On the right of a helmet's crown, a fixed cover must catch air from the front and lead it to an 8 mm hole in the shell, while holding down a small slide that a gloved thumb pushes 6 mm forward to shut the hole. From a point on the curved shell (x rearward, y toward the crown, z outward, in mm), the hole is at (-10.5, 0), and two 3.1 mm locating holes are at (24, -19) and (3, 21). The slide's thumb piece is a parallelogram 14 mm long and 21 mm wide, leaning 18°, centred at (6, 0) when open and 4.5 mm high over its ribs; flanges reach 1.5 mm beyond both its sides, with their tops at z = 1.85. A tongue as high as the flanges runs 6.5 mm ahead of the thumb piece; pushed forward, it covers the 5.5 mm hole in a felt that lies over the shell's hole. It lives in sun, rain and wind, and 40,000 are needed a year.

This piece is a duct, a lid and a guide at once, so I make it a closed hood, injection moulded in ASA for sunlight. The flat top is at z = 3.5 and 1.6 mm thick. Its underside, at 1.9, therefore runs 0.05 mm above the slide's flanges and keeps the slide down.

The window has the thumb piece's lean and is 20 mm long: 14 for the thumb piece and 6 for its stroke, so its ends are the stops. Sloping facets carry the top down to a foot of about 67 x 53 mm, which follows the shell with 0.1 mm for glue. Two pegs reach 2.5 mm into the locating holes and place it while the glue sets.

The air slot, about 17 x 5.1 mm, lies in the facet toward the front and crown. Because that facet slopes, the slot can be formed along the mould's opening direction, without a slide in the tool. Its inner edge stands about 1.7 to 2.2 mm above the shell, which leaves some 30 mm² for the air, while the felt's 5.5 mm hole has 24 mm². A slot only 2.6 mm wide, with that edge 2.5 mm further from the slide, would choke the duct: the edge would stand only about 0.2 to 0.7 mm above the shell and leave some 6 mm².

The part in CadQuery (millimetres):

```python
"""Right scoop, in its place on the helmet: x to the rear, y to the right, z up.

It is drawn on the left and mirrored at the end. SCOOP_PLANE lies at the point on the shell
from which the holes and the slide are measured, with x rearward, y toward the crown and z outward.
"""

import math
import cadquery as cq

TILT = 20  # standing on its rim, the helmet leans back so far from the head's axis
GLUE = 0.1
SHELL = [  # the sides fall straight to the rim, so that one core draws out
    (-70, -136, -20, 136, 122.5, 0.56, 0.6), (-45, -154, -20, 135.7, 122.2, 0.44, 0.6), (-20, -166, -20, 135.4, 121.9, 0.34, 0.6),
    (5, -173, -20, 135.1, 121.6, 0.26, 0.6), (28, -175, -20, 134.8, 121.3, 0.23, 0.6), (55, -164, -20, 134.5, 120.9, 0.31, 0.6),
    (85, -156, -20, 134.1, 120.5, 0.39, 0.6), (115, -149, -20, 133.7, 120.1, 0.46, 0.6), (143, -144, -20, 133.4, 119.7, 0.51, 0.6),
    (168, -139, -20, 132, 115, 0.54, 0.6), (190, -130, -20, 126, 106, 0.55, 0.6), (209, -118, -20, 113, 92, 0.55, 0.6),
    (225, -102, -22, 86, 74, 0.55, 0.59), (237, -84, -25, 48, 53, 0.55, 0.58), (245, -63, -29, 8, 31, 0.55, 0.56), (247, -44, -32, -20, 10, 0.55, 0.55)]
PEG_D = 3
PEG_L = 2.5
SCOOP_AT = (34, 221.5)
SCOOP_PEGS = [(24, -19), (3, 21)]
SCOOP = [(-35, 15, -3.8), (-12.5, -18, -0.3), (32, -27.5, -4), (23.5, 10, -0.9), (16, 23, -1.8), (-8, 26, -1.2)]  # the hood's foot and its top, on the shell's tangent plane
HOOD, HOOD_TOP, HOOD_T = [(-24, 8), (-8, -14.5), (22, -18), (15.5, 6), (11, 15), (-9, 17)], 3.5, 1.6
MOUTH = [(-25, 11.2, 0.8), (-9.5, 17.5, 1), (-10.5, 22.5, 1), (-27, 16, 0.8)]  # the inlet, in the facet toward the front and crown; air passes under its inner edge
THUMB = (14, 21)
THUMB_AT = 6
SKEW = 18
SCOOP_SHUT = 6


def outline(corners, far, grow):
    """A wire at height far around convex corners (x, y, radius), counterclockwise, moved outward by grow."""
    points = [cq.Vector(x, y, far) for x, y, _ in corners]
    out = [(b - a).normalized().cross(cq.Vector(0, 0, 1)) for a, b in zip(points, points[1:] + points[:1])]
    arcs = []
    for p, (_, _, r), m, n in zip(points, corners, out[-1:] + out, out):
        centre = p - (m + n) * (r / (1 + m.dot(n)))
        arcs.append([centre + way.normalized() * (r + grow) for way in (m, m + n, n)])
    edges = []
    for a, b in zip(arcs, arcs[1:] + arcs[:1]):
        edges += [cq.Edge.makeThreePointArc(*a), cq.Edge.makeLine(a[2], b[0])]
    return cq.Wire.assembleEdges(edges)


def tapered(corners, plane, *levels):
    """The outline drawn from its plane through levels of (distance, grow)."""
    return cq.Solid.makeLoft([outline(corners, far, grow) for far, grow in levels], True).moved(cq.Location(plane))


def between(rows, s):
    """The row at s, from 0 to 1, on a smooth curve along the rows."""
    k = min(max(int(s * (len(rows) - 1)), 0), len(rows) - 2)
    t = s * (len(rows) - 1) - k
    beyond = lambda a, b: [2 * u - v for u, v in zip(a, b)]
    near = [beyond(rows[0], rows[1]), *rows, beyond(rows[-1], rows[-2])][k:k + 4]
    weights = [(1 - t) ** 3, 3 * t ** 3 - 6 * t * t + 4, 3 * (t + t * t - t ** 3) + 1, t ** 3]
    return [sum(w * v for w, v in zip(weights, column)) / 6 for column in zip(*near)]


def on_section(row, turn):
    """A point of a row's section; turn runs from 0 on the left over the front, the right and the rear to 4."""
    z, front, mid, rear, half, nose, tail = row
    t = 1 - abs(turn % 2 - 1)
    end, flank, tip = (front, 0.55, nose) if turn % 4 < 2 else (rear, tail, tail)
    a, b, c, d = (1 - t) ** 3, 3 * t * (1 - t) ** 2, 3 * t * t * (1 - t), t ** 3
    return cq.Vector(mid + (end - mid) * (b * flank + c + d), half * (a + b + c * tip) * (1 if 1 < turn % 4 < 3 else -1), z)


def body(rows, out, count=30):
    """The loft through rows, with its skin moved outward by out."""
    wires = []
    for k in range(count + 1):
        under, row, over = (between(rows, (k + d) / count) for d in (-0.1, 0, 0.1))
        points = []
        for turn in (i / 8 for i in range(33)):
            normal = (on_section(over, turn) - on_section(under, turn)).cross(on_section(row, turn + 0.001) - on_section(row, turn - 0.001))
            points.append(on_section(row, turn) + normal.normalized() * out)
        if k in (0, count):
            points = [cq.Vector(p.x, p.y, points[0].z) for p in points]
        halves = [(points[i:i + 17], cq.Vector(points[i + 1].x - points[i].x, 0, 0)) for i in (0, 16)]
        wires.append(cq.Wire.assembleEdges([
            cq.Edge.makeSpline(half, tangents=[way, way * -1], parameters=list(range(17)), scale=False) for half, way in halves]))
    return cq.Solid.makeLoft(wires)


def hull(out):
    return body(SHELL, out).moved(cq.Location((0, 0, 0), (0, 1, 0), TILT))


def seat(solid, start, way):
    """The tangent plane where a line from start along way first meets the solid."""
    inside = cq.Edge.makeLine(start, start + way * 300).intersect(solid)
    spot = min(inside.Vertices(), key=lambda v: (v.Center() - start).Length)
    face = min(solid.Faces(), key=lambda f: f.distance(spot))
    point = spot.Center()
    normal = face.normalAt(point)
    if normal.dot(way) > 0:
        normal = normal * -1
    return cq.Plane(point, cq.Vector(0, 0, 1).cross(normal), normal)


def faceted(*rings):
    """The ruled solid through rings of points."""
    return cq.Solid.makeLoft([cq.Wire.makePolygon([cq.Vector(*p) for p in ring], close=True) for ring in rings], True)


SKIN = hull(0)
SCOOP_PLANE = seat(SKIN, cq.Vector(SCOOP_AT[0], -200, SCOOP_AT[1]), cq.Vector(0, 1, 0))


def pegs():
    """The scoop's pegs, where lines down from their spots on its plane meet the shell."""
    up = SCOOP_PLANE.zDir
    feet = [seat(SKIN, SCOOP_PLANE.toWorldCoords((x, y, 20)), up * -1).origin for x, y in SCOOP_PEGS]
    return [cq.Solid.makeCone(PEG_D / 2 - 0.06, PEG_D / 2 + 0.1, 14, foot - up * PEG_L, up) for foot in feet]


def skewed(length, width, x=0.0, r=1, skew=SKEW):
    """A parallelogram that leans as the slide's thumb piece does."""
    return [(x + a * length / 2 - b * width / 2 * math.tan(math.radians(skew)), b * width / 2, r) for a, b in ((-1, -1), (1, -1), (1, 1), (-1, 1))]


WINDOW = skewed(THUMB[0] + SCOOP_SHUT, THUMB[1], THUMB_AT - SCOOP_SHUT / 2)


def hood(wall):
    foot = [(x * (1 - wall / 20), y * (1 - wall / 20), z - wall) for x, y, z in SCOOP]
    top = [(x * (1 - wall / 50), y * (1 - wall / 50), HOOD_TOP - wall) for x, y in HOOD]
    return faceted([(x * 1.03, y * 1.03, -16 - wall) for x, y, _ in foot], foot, top).moved(cq.Location(SCOOP_PLANE))


def scoop_room():
    room = (
        cq.Workplane(obj=hull(GLUE))
        .union(hood(HOOD_T))
        .union(tapered(MOUTH, SCOOP_PLANE, (-8, 0.2), (5, -0.1)))
        .union(tapered(WINDOW, SCOOP_PLANE, (0, 0.1), (5, 0.06)))
    )
    for peg in pegs():
        room = room.cut(peg)
    return room


def make_scoop():
    return cq.Workplane(obj=hood(0)).cut(scoop_room())


scoop = make_scoop()

result = scoop.mirror("XZ")
```
